Mount a pneumatic gripper beside the end of a robot's tool shaft. Datum: shaft axis and lower end, z up.

- Shaft: 16 mm diameter, with a flat 7.4 mm from the axis at z 9 to 19, facing +y. Hoses leave the lower end, which must stay open.
- A 35 mm stop collar begins at z 25.
- Gripper body: 42 mm wide, 27.6 mm deep, 53 mm high. Two M4 through-holes, 26 mm apart, lie 12 mm below its top. It faces +x.
- The gripper must always be refitted at the same angle.
- Load: 0.5 kg of gripper and pack; up to 7 N m about the shaft.
- Removable with hand tools; no marks on the shaft's round surface.
- 1,200 a year.

A split block grips the round shaft without marking it. I mill it from 6061-T6, with a 16 mm bore and a 1.5 mm slit at the back.

One M4 screw closes the slit. At 3,750 N preload and friction of 0.15, its force alone resists 2 × 0.15 × 3,750 × 0.008 = 9 N m, against 7. A set screw on the shaft's flat fixes the angle.

The block runs from z 3 to 25, so it butts against the collar and leaves the shaft's end free. All its screws lie at z 14, level with the flat. That puts the gripper's top at z 26, 1 mm above the collar's underside. The mounting face is therefore 19.2 mm from the axis, which clears the 17.5 mm collar radius by 1.7 mm.

The model, in CadQuery:

```python
"""Gripper clamp, drawn about the shaft's axis; the shaft's lower end is at z = 150."""

import cadquery as cq

LEAD_IN = 0.5
PITCH = {3: 0.5, 4: 0.7, 5: 0.8, 6: 1}  # ISO 261 coarse
CLEAR = {3: 3.4, 4: 4.5, 5: 5.5, 6: 6.6, 8: 9}  # ISO 273 medium
DRILL_POINT = 0.3  # length of a 118 degree point, in diameters
SHAFT_D = 16
SLIT = 1.5
SHAFT_FLAT = 7.4
GRIP_X = 33
GRIP_BODY = (27.6, 42)
CLAMP_BACK, CLAMP_FACE, CLAMP_Z, GRIP_SCREW_Y = -18, GRIP_X - GRIP_BODY[0] / 2, (153, 175), 13
CLAMP_MID, CLAMP_SCREW_X, CLAMP_SCREW_SEAT = sum(CLAMP_Z) / 2, -12.3, 7.5

half = GRIP_BODY[1] / 2
height = CLAMP_Z[1] - CLAMP_Z[0]


def pilot_depth(d, depth):
    """A blind thread is drilled three pitches deeper than it is tapped."""
    return depth + 3 * PITCH[d]


def cross_hole(d, depth, x, y):
    """A round tool that runs from y towards -Y at the clamp's mid height."""
    return cq.Workplane("XZ", origin=(x, y, CLAMP_MID)).circle(d / 2).extrude(depth)


def grip_tap(y, d=4, depth=9):
    """A blind thread from the clamp's face, with its pilot hole and drill point."""
    core = d - PITCH[d]
    pilot = pilot_depth(d, depth)
    return (
        cq.Workplane("XY", origin=(CLAMP_FACE, y, CLAMP_MID))
        .polyline([
            (0, 0),
            (0, d / 2),
            (-depth, d / 2),
            (-depth, core / 2),
            (-pilot, core / 2),
            (-pilot - DRILL_POINT * core, 0),
        ])
        .close()
        .revolve(360, (0, 0), (1, 0))
    )


# Body with an upright round seat and a lead-in chamfer at its mouth
clamp = (
    cq.Workplane("XY", origin=(CLAMP_BACK, 0, CLAMP_Z[0]))
    .box(CLAMP_FACE - CLAMP_BACK, GRIP_BODY[1], height, centered=(False, True, False))
    .edges("|Z")
    .fillet(1.5)
    .cut(cq.Workplane("XY", origin=(0, 0, CLAMP_Z[0])).circle(SHAFT_D / 2).extrude(height))
    .faces(">Z")
    .edges(cq.selectors.RadiusNthSelector(-1))
    .chamfer(LEAD_IN)
)

# Slit
clamp = clamp.cut(
    cq.Workplane("XY", origin=(CLAMP_BACK, 0, CLAMP_Z[0]))
    .box(-CLAMP_BACK, SLIT, height, centered=(False, True, False))
)

# Counterbore, clearance hole and thread for an M4 screw across the slit
clamp = (
    clamp.cut(cross_hole(7.5, half - CLAMP_SCREW_SEAT, CLAMP_SCREW_X, half))
    .cut(cross_hole(CLEAR[4], CLAMP_SCREW_SEAT, CLAMP_SCREW_X, CLAMP_SCREW_SEAT))
    .cut(cross_hole(4, half, CLAMP_SCREW_X, 0))
)

# Gripper threads
for side in (1, -1):
    clamp = clamp.cut(grip_tap(side * GRIP_SCREW_Y))

# Set screw
clamp = clamp.cut(cross_hole(4, half - SHAFT_FLAT, 0, half))

result = clamp
```
